Service door in the back of an indoor kiosk; 200 a year.

- Datum: door centre, outer face, seen from behind; depth runs inward.
- Opening: 284 x 764 in 1.2 mm sheet.
- Pivots: 5 mm pins in line with the wall, which leans 8 degrees forward from the vertical, at x +126, 12 deep, above and below, in flanged bushes of 7 mm outside diameter and 5 mm length. The bush flange is 1 mm thick, and the lower sill lies at −381.
- Stay: turns on a 5 mm stud in the bottom edge, x +26, 10 deep, and stops the door at 100 degrees.
- Lock: 19 mm barrel with flats 16 apart; its 35 mm cam laps 10 mm behind a jamb lip that ends at x −128.
- Seal: foam on that lip, its free face 16.5 deep, to be squeezed 1 mm.
- A separate 20 x 15 mm stiffening tube runs inside from end to end at x +106.
- An earth lead ends on an M4 stud at (75, −215).
- Warm air from 130 W of electronics leaves through the upper half.
- A hand puts 100 N anywhere on the open edge.

Warm air has to get out through the skin, which calls for louvres. A turret press forms these in the same setting as the holes, so the door is punched from 1.2 mm DC01 and then folded to a 280 x 760 pan. Sixteen louvres, 80 mm long and open downward, stand in two columns.

The side flanges are 17.5 mm deep, so the one at the lock squeezes the foam by 1 mm. The end flanges are 25 mm deep. They hold the bushes and the stay's stud, and give the stiffening tube a full end to be welded to. The corners are welded shut, so a push passes from flange to flange instead of opening the pan.

With the pivot 14 mm in from the edge and 12 mm deep, the rounded hinge corner sweeps a 17.5 mm radius. The edge of the wall is 19.3 mm away, so the door opens inside its 2 mm gap. The bush holes are reamed to 7 mm. The lock's hole has flats, which keep the barrel from turning.

The part in build123d (millimetres):

```python
"""Door. A pan whose corners pass a hand's push from flange to flange."""

import math
from build123d import *

WELD_GAP = 0.1
DOOR_W = 280
DOOR_H = 760
DOOR_DEEP = 17.5
DOOR_T = 1.2
DOOR_GAP = 2
HINGE_IN, HINGE_DEEP = 14, 12  # the pivots, from the door's edge and face
DOOR_END_DEEP = 25  # its top and bottom flanges: the lower one carries the stay's pull to the stiffener
STAY_ARM = 100
STAY_STUD_DEEP = 10
JAMB_BACK = 3
JAMB_LIP = 17
CAM_LAP = 10
LOUVRE_L, LOUVRE_W, LOUVRE_H, LOUVRE_X, LOUVRE_PITCH, LOUVRE_ROWS, LOUVRE_AT = 80, 12, 5, 52, 24, 8, 240
DOOR_STUD = (75, -215)


def sin(angle):
    return math.sin(math.radians(angle))


def cos(angle):
    return math.cos(math.radians(angle))


def tan(angle):
    return math.tan(math.radians(angle))


HIGH = (Align.CENTER, Align.CENTER, Align.MAX)
BOTH = (-1, 1)
HINGE_X = DOOR_W / 2 - HINGE_IN
JAMB_X = -DOOR_W / 2 - DOOR_GAP - JAMB_BACK
STAY_X = HINGE_X - STAY_ARM
LOUVRES = [(s * LOUVRE_X, LOUVRE_AT + (k - (LOUVRE_ROWS - 1) / 2) * LOUVRE_PITCH) for s in BOTH for k in range(LOUVRE_ROWS)]
LOCK_D = 19
LOCK_FLAT = 16
LOCK_CAM = 35
BUSH_OD = 7
LOCK_X = JAMB_X + JAMB_LIP + LOCK_CAM - CAM_LAP


def strip(points, t, inside=None):
    """The section of a bent sheet: one face runs through the points, and the metal lies to their right."""
    points = [Vector(*p) for p in points]
    ways = [(b - a).normalized() for a, b in zip(points, points[1:])]
    rights = [Vector(w.Y, -w.X) for w in ways]
    with BuildSketch() as section:
        with BuildLine():
            for depth in (0, t):
                here = points[0] + rights[0] * depth
                for corner, before, after, right, then in zip(points[1:], ways, ways[1:], rights, rights[1:]):
                    setback = ((inside or t) + t * (before.cross(after).Z < 0)) * tan(before.get_angle(after) / 2)
                    start, end = corner - before * setback + right * depth, corner + after * setback + then * depth
                    Line(here, start)
                    TangentArc(start, end, tangent=before)
                    here = end
                Line(here, points[-1] + rights[-1] * depth)
            Line(points[0], points[0] + rights[0] * t)
            Line(points[-1], points[-1] + rights[-1] * t)
        make_face()
    return section.sketch


def flange(a, b, t, leg, angle=90):
    """A flange turned down from the edge a to b of a sheet that lies under z = 0, to the left of that edge."""
    a, b = Vector(*a), Vector(*b)
    along = (b - a).normalized()
    with BuildPart() as fold:
        with BuildSketch(Plane(a, along.cross(Vector(0, 0, 1)), -along)):
            add(strip([(-2 * t - 2, 0), (0, 0), (leg * cos(angle), -leg * sin(angle))], t))
        extrude(amount=-(b - a).length)
    return fold.part


def louvre():
    with BuildPart() as hood:
        with BuildSketch(Plane.YZ):
            Polygon((-LOUVRE_W / 2, 0), (LOUVRE_W / 2, 0), (-LOUVRE_W / 2, LOUVRE_H), align=None)
        extrude(amount=LOUVRE_L / 2, both=True)
        with BuildSketch(Plane.XZ):
            Trapezoid(LOUVRE_L, LOUVRE_H, 45, align=(Align.CENTER, Align.MIN))
        extrude(amount=LOUVRE_W, both=True, mode=Mode.INTERSECT)
    return hood.part


DOOR_NOTCH, DOOR_RELIEF = 2 * DOOR_T + 1, 3.8  # the bend relief at each corner: from the edges, and from the face
DOOR_CORNER = DOOR_T + 2 * WELD_GAP  # past it, the flanges run on to meet; each corner is then welded shut and ground, and is drawn as folded

x, y = DOOR_W / 2, DOOR_H / 2
u, v = x - DOOR_NOTCH, y - DOOR_NOTCH
hood = louvre()
with BuildPart() as door:
    with BuildSketch():
        Rectangle(2 * u, 2 * v)
    extrude(amount=-DOOR_T)
    for s in BOTH:
        add(flange((s * x, -s * v), (s * x, s * v), DOOR_T, DOOR_DEEP))
        add(flange((s * u, s * y), (-s * u, s * y), DOOR_T, DOOR_END_DEEP))
    with Locations((0, 0, -DOOR_RELIEF)):
        with GridLocations(DOOR_W - DOOR_T, 0, 2, 1):
            Box(DOOR_T, DOOR_H - 2 * DOOR_CORNER, DOOR_DEEP - DOOR_RELIEF, align=HIGH)
        with GridLocations(0, DOOR_H - DOOR_T, 1, 2):
            Box(DOOR_W - 2 * DOOR_CORNER, DOOR_T, DOOR_END_DEEP - DOOR_RELIEF, align=HIGH)
    with BuildSketch():
        with Locations((LOCK_X, 0)):
            Circle(LOCK_D / 2 + 0.1)
            Rectangle(2 * LOCK_D, LOCK_FLAT + 0.2, mode=Mode.INTERSECT)
        with Locations(DOOR_STUD):
            Circle(4 / 2)
    extrude(amount=-DOOR_T, mode=Mode.SUBTRACT)
    with BuildSketch(Plane.XZ):
        with Locations((HINGE_X, -HINGE_DEEP)):
            Circle(BUSH_OD / 2)
    extrude(amount=y, both=True, mode=Mode.SUBTRACT)
    with Locations(Pos(STAY_X, -y, -STAY_STUD_DEEP) * Rot(90, 0, 0)):
        Cylinder(5 / 2, DOOR_T, align=HIGH, mode=Mode.SUBTRACT)
    with Locations(*LOUVRES):
        add(hood)
        with Locations((0, 0, -DOOR_T)):
            add(hood, mode=Mode.SUBTRACT)

result = door.part
```
